Compressed air reaches a robot's gripper through a sleeve round the turning tool. Seal friction tries to drag the sleeve along. We need an arm that stops it, yet lets it tilt with the tool. The datum is the tool's axis and the face of its flange.

- On the sleeve: a flat, 78 mm from the axis and 25 wide, from 22 to 52 mm ahead of the face. Four M5 threads lie 32 and 42 ahead, 16 apart.
- On the wrist: a journal square to the tool's axis, 135 mm behind the face, free from 119 to 132 mm off the axis. It takes a plain bush, 23 mm outside, whose flange lies toward the wrist.
- Round the journal, a disc of 197 mm reaches 106.8 mm from the axis, and one of 152 mm reaches 115.

With the air on, the friction pushes with up to 180 N across the journal. Dust and coolant. 1,500 a year.

The foot lies 78 mm from the tool's axis and the eye must pass outside the wrist, so the strip needs a crank. Two bends of 30° raise it by 44 mm, to 122 mm. There it clears the smaller disc by 7 mm, and the slope passes the larger one's edge at about 6 mm.

It is 4.76 mm S235, laser cut 36 mm wide, bent twice and painted. The push acts across the strip, where it is stiff. At the rear row of screw holes the bending is 180 × 167 = 30 Nm, or 36 MPa. The crank adds about 30 MPa of torsion. Both are low for this steel.

The eye is reamed to 23 mm for the bush, in the same jig that drills the screw holes, so the two agree after bending. The 5.5 mm holes are 0.5 mm larger than the M5 screws, so the eye can settle on its journal before tightening.

CAD program (build123d, mm):

```python
"""Sleeve stay. The origin lies level with the sleeve's flat, 78 mm from the tool's axis, but back in the plane of the flange's face; y runs toward the wrist, z away from the axis."""

import math
from collections import namedtuple
from build123d import *

X, Y, Z = Vector(1, 0, 0), Vector(0, 1, 0), Vector(0, 0, 1)
Side = namedtuple("Side", "way u v n")
UP = Side(Z, X, Y, Z)
FRONT = Side(X, Y, Z, X)
CENTRE = [(0, 0)]
Cut = namedtuple("Cut", "name kind side start end d at core pitch", defaults=(CENTRE, 0, 0))
COARSE = {3: 0.5, 4: 0.7, 5: 0.8, 6: 1, 8: 1.25, 10: 1.5, 12: 1.75, 16: 2, 20: 2.5}
DRILL_POINT = 0.3
TAP_RUN_OUT = 3  # pitches
LEAD_IN = 0.5


def corners(u, v, about=(0, 0)):
    return [(about[0] + a * u, about[1] + b * v) for a, b in ((1, 1), (-1, 1), (-1, -1), (1, -1))]


def oblong(u0, u1, v0, v1, radius=0):
    return [(u0, v0, radius), (u1, v0, radius), (u1, v1, radius), (u0, v1, radius)]


def seat(side, level, at=(0, 0)):
    """The place on a side, with z pointing out of it."""
    return Location(Plane(side.u * at[0] + side.v * at[1] + side.n * level, side.u, side.way))


FLANGE_REACH = 135
GAUGE_HOLE = (5, 6)  # diameter, depth
Bush = namedtuple("Bush", "d outside length flange_d flange")
STAY_BUSH = Bush(20, 23, 11.5, 30, 1.5)
STAY_BOLTS = corners(8, 5, (0, 37))
STAY_WIDTH, STAY_SHEET, STAY_BEND, STAY_FOOT, STAY_KNEE, STAY_RISE, STAY_ANGLE = 36, 4.76, 5, 51, 25, 44, 30
STAY_HOLES, STAY_EYE = [(across, -level) for across, level in STAY_BOLTS], (0, FLANGE_REACH)  # on the stay, y runs from the tool flange toward the wrist
STAY_CUTS = [Cut("screw holes", "drill", UP, STAY_SHEET, -1, 5.5, STAY_HOLES), Cut("bush seat", "ream", UP, STAY_RISE + STAY_SHEET, STAY_RISE - 1, STAY_BUSH.outside, [STAY_EYE])]


def path(outline):
    """An outline's corners worked out: (start, middle or None, end) each. A third value rounds a corner, a negative one chamfers it."""
    out = []
    for a, b, c in zip([outline[-1], *outline], outline, [*outline[1:], outline[0]]):
        corner, size = Vector(*b[:2]), b[2] if b[2:] else 0
        back, on = (Vector(*a[:2]) - corner).normalized(), (Vector(*c[:2]) - corner).normalized()
        half = math.acos(max(-1, min(1, back.dot(on)))) / 2
        leg = size / math.tan(half) if size > 0 else -size
        middle = corner + (back + on).normalized() * (size / math.sin(half) - size) if size > 0 else None
        out.append((corner + back * leg, middle, corner + on * leg))
    return out


def drawn(outline, origin, u, v):
    place, turns, edges = lambda p: origin + u * p.X + v * p.Y, path(outline), []
    for (start, middle, end), (following, _, _) in zip(turns, [*turns[1:], turns[0]]):
        if middle is not None:
            edges.append(Edge.make_three_point_arc(place(start), place(middle), place(end)))
        elif (end - start).length > 1e-6:
            edges.append(Edge.make_line(place(start), place(end)))
        if (following - end).length > 1e-6:
            edges.append(Edge.make_line(place(end), place(following)))
    return Face(Wire(edges))


def sketch(side, level, outline):
    return drawn(outline, side.n * level, side.u, side.v)


def prism(side, start, end, outline, mode=Mode.ADD):
    extrude(sketch(side, start, outline), end - start, dir=side.n, mode=mode)


def pilot_hole(cut):
    """Diameter and depth of the drilled hole that a cut starts from."""
    depth, pitch = abs(cut.end - cut.start), cut.pitch or COARSE.get(cut.d)
    if cut.kind == "tap":
        return round(cut.d - pitch + 0.01, 1), depth + TAP_RUN_OUT * pitch
    if cut.kind == "ream":
        return cut.d - (0.2 if cut.d <= 13 else 0.5), depth + (1 if cut.d > GAUGE_HOLE[0] else 0)
    return cut.d, depth


def machined(cuts):
    for cut in cuts:
        r, depth = cut.d / 2, abs(cut.end - cut.start)
        if cut.kind in ("flat", "pocket", "slot"):
            (u0, v0), (u1, v1) = cut.at
            grow = r * (cut.kind == "slot")
            prism(cut.side, cut.start, cut.end, oblong(u0 - grow, u1 + grow, v0 - grow, v1 + grow, r), Mode.SUBTRACT)
            continue
        if cut.kind == "fitted slot":
            first, second = (seat(cut.side, cut.start, at).position for at in cut.at)
            with BuildSketch(Plane((first + second) / 2, second - first, cut.side.way), mode=Mode.PRIVATE) as slot:
                SlotCenterToCenter(math.dist(*cut.at), cut.d)
            extrude(slot.sketch, depth, dir=-cut.side.way, mode=Mode.SUBTRACT)
            continue
        if cut.kind == "slit":
            prism(cut.side, cut.start, cut.end, oblong(-r, r, *sorted(v for _, v in cut.at)), Mode.SUBTRACT)
            continue
        if cut.kind in ("sink", "centre"):
            profile = [(r, 0), (0, -r if cut.kind == "sink" else -depth)]
        elif cut.kind == "face":
            profile = [(r, 0), (r, -depth), (0, -depth)]
        elif cut.kind in ("seat", "bore", "pilot"):
            profile = [(r + LEAD_IN, 0), (r, -LEAD_IN), (r, -depth), (0, -depth)]
        else:
            d, deep = pilot_hole(cut)
            profile = dict.fromkeys([(r, 0), (r, -depth), (d / 2, -depth), (d / 2, -deep), (0, -deep - DRILL_POINT * d)])
        tool = revolve(drawn([(0, 0), *profile], Vector(), X, Z), Axis.Z, mode=Mode.PRIVATE)
        with Locations(*[seat(cut.side, cut.start, at) for at in cut.at]):
            add(tool, mode=Mode.SUBTRACT)


def stay_outline(eye):
    half = STAY_WIDTH / 2
    return [(-half, -STAY_FOOT, 4), (half, -STAY_FOOT, 4), (half, eye + half, half), (-half, eye + half, half)]


knee, run, heel = -STAY_KNEE, STAY_RISE / math.tan(math.radians(STAY_ANGLE)), STAY_SHEET * math.tan(math.radians(STAY_ANGLE / 2))
reach, top, outer = FLANGE_REACH + STAY_WIDTH, STAY_RISE + STAY_SHEET, STAY_BEND + STAY_SHEET
with BuildPart() as piece:
    prism(FRONT, -STAY_WIDTH, STAY_WIDTH, [(-STAY_FOOT, 0), (knee, 0, outer), (knee + run, STAY_RISE, STAY_BEND), (reach, STAY_RISE), (reach, top),
                                           (knee + run - heel, top, outer), (knee - heel, STAY_SHEET, STAY_BEND), (-STAY_FOOT, STAY_SHEET)])
    prism(UP, -1, top + 1, stay_outline(FLANGE_REACH), Mode.INTERSECT)
    machined(STAY_CUTS)

result = piece.part
```
